The large belt pulley of our shredder's drive has to slip when a rotor stops dead. It runs on a bought friction limiter that grips it from both sides and lets go at 740 Nm.

Distances are from the reducer shaft's shoulder:
- limiter bush: 99.9 across; the pulley turns on it when slipping
- linings: 180 x 100, 5 thick, between clamping faces at 67 and 97, pressed with 17 kN; the front plate is 184 across and follows as they wear, 3 mm in all
- limiter body: up to 184 across, from 53 to 138
- belt: six SPB ribs at 19 pitch, middle at 82, from a 200 datum pulley at 980 rpm; we want 552 rpm here
- guard sheet: ends at 4.

It reverses often and runs in a guard with some dust. Yearly need: 80.

The ratio gives a datum diameter of 200 x 980 / 552 = 355. At 740 Nm the belt pulls with 740 / 0.1775, about 4.2 kN.

The limiter has to sit inside the rim, so the pulley is a rim on a central web with deep hollows on both sides. That shape is sand-cast in grey iron, which needs only a pattern and also makes a good face for dry linings. Turning it from solid would cut most of the metal away.

The clamping faces are 30 apart and the linings take 10, so the web is faced to 20 where they press. These seats are 186 across, so the 184 plate can follow into them as the linings wear. Further out the web stays 26 thick, with six holes. The bore of 100 turns on the bush with 0.1 play.

About 13 mm of iron remains under the grooves. A spigot 335 across and 14 long is turned first, as the lathe's grip; it ends 4 mm short of the guard. The pulley is balanced last.

CAD program (OpenSCAD, mm):

```openscad
// Reducer pulley.

$fn = 120;
eps = 0.01;

SIDES = [-1, 1];
LARGE_PULLEY_D = 355;
GROOVES = 6;
GROOVE_PITCH = 19;
GROOVE_W = 14;
GROOVE_OVER = 3.5;
GROOVE_UNDER = 14;
GROOVE_ANGLE = 38;
PULLEY_W = 120;
PULLEY_HUB_L = 142;
PULLEY_WEB_T = 26;
PULLEY_RIM_T = 12;
WEB_HOLE_D = 30;
WEB_FILLET = 12;
BELT_MIDDLE = PULLEY_HUB_L - PULLEY_W / 2;
LIMITER_D = 180;
LIMITER_BUSH_D = 100;
LINING_SEAT_D = LIMITER_D + 6;
LINING_SEAT_T = 20;
PULLEY_SPIGOT_D = 335;  // the spigot is the lathe's grip
PULLEY_SPIGOT_L = 14;
WEB_HOLES_PCD = 235;

function unit(v) = v / norm(v);

function chamfer(p, u, v, size) = [p + size * u, p + size * v];

// u and v are the directions from the corner p along its two edges.
function fillet(p, u, v, size) =
    let (half = acos(u * v) / 2,
         w = unit(u + v),
         centre = p + size / sin(half) * w,
         middle = atan2(-w[1], -w[0]),
         swing = sign(cross(u, v)) * (90 - half),
         steps = ceil(3 * sqrt(size)))
    [for (k = [0 : steps])
        let (a = middle + swing * (1 - 2 * k / steps))
        centre + size * [cos(a), sin(a)]];

function eased(p, before, after, ease, size) =
    let (u = unit(before - p), v = unit(after - p))
    ease == "fillet" ? fillet(p, u, v, size) : chamfer(p, u, v, size);

// Through [diameter, z] points; a corner may go on with "fillet" or "chamfer" and its size.
module half_section(profile) {
    n = len(profile);
    points = [for (c = profile) [c[0] / 2, c[1]]];
    polygon([for (i = [0 : n - 1])
        each len(profile[i]) == 2
            ? [points[i]]
            : eased(points[i], points[(i + n - 1) % n], points[(i + 1) % n],
                    profile[i][2], profile[i][3])]);
}

// Of an SPB groove, this far outside the datum line.
function groove_width(over) = GROOVE_W + 2 * over * tan(GROOVE_ANGLE / 2);

GROOVES_Z = [for (k = [0 : GROOVES - 1]) (k - (GROOVES - 1) / 2) * GROOVE_PITCH];
PULLEY_NECK = PULLEY_HUB_L - PULLEY_W;
RIM_INSIDE = LARGE_PULLEY_D - 2 * (GROOVE_UNDER + PULLEY_RIM_T);
WEB_FACES = [for (s = SIDES) BELT_MIDDLE + s * PULLEY_WEB_T / 2];
LINING_SEATS = [for (s = SIDES) BELT_MIDDLE + s * LINING_SEAT_T / 2];
SPIGOT_END = PULLEY_NECK - PULLEY_SPIGOT_L;

// It has no hub: its web runs on the limiter's bush, between the linings.
module slipping_pulley_section() {
    rim = LARGE_PULLEY_D + 2 * GROOVE_OVER;
    back = LINING_SEATS[0];
    front = LINING_SEATS[1];
    half_section([
        [LIMITER_BUSH_D, back, "chamfer", 1],
        [LINING_SEAT_D, back, "fillet", 1],
        [LINING_SEAT_D, SPIGOT_END],
        [PULLEY_SPIGOT_D, SPIGOT_END, "chamfer", 1],
        [PULLEY_SPIGOT_D, PULLEY_NECK, "fillet", 1.5],
        [rim, PULLEY_NECK, "chamfer", 1],
        [rim, PULLEY_HUB_L, "chamfer", 1],
        [LINING_SEAT_D, PULLEY_HUB_L],
        [LINING_SEAT_D, front, "fillet", 1],
        [LIMITER_BUSH_D, front, "chamfer", 1]
    ]);
}

// The cast hollows on both sides of the large pulley's web, with their draft.
module web_recesses() {
    depth = PULLEY_W / 2 + PULLEY_SPIGOT_L;
    draft = 2 * depth * tan(2);
    for (i = [0, 1]) {
        s = SIDES[i];
        web = WEB_FACES[i];
        half_section([
            [0, web + s * depth],
            [0, web],
            [RIM_INSIDE - draft, web, "fillet", WEB_FILLET],
            [RIM_INSIDE, web + s * depth]
        ]);
    }
}

// The web's six holes, with their draft.
module web_holes() {
    for (k = [0 : 5])
        rotate([0, 0, 60 * k])
            translate([WEB_HOLES_PCD / 2, 0, WEB_FACES[0] - eps])
                cylinder(r1 = WEB_HOLE_D / 2 + 2, r2 = WEB_HOLE_D / 2,
                         h = PULLEY_WEB_T + 2 * eps, $fn = 96);
}

module belt_grooves(d) {
    over = GROOVE_OVER + eps;
    for (z = GROOVES_Z)
        half_section([
            for (c = [[-1, over], [-1, -GROOVE_UNDER], [1, -GROOVE_UNDER], [1, over]])
                [d + 2 * c[1], BELT_MIDDLE + z + c[0] * groove_width(c[1]) / 2]
        ]);
}

difference() {
    rotate_extrude()
        difference() {
            slipping_pulley_section();
            belt_grooves(LARGE_PULLEY_D);
            web_recesses();
        }
    web_holes();
}
```
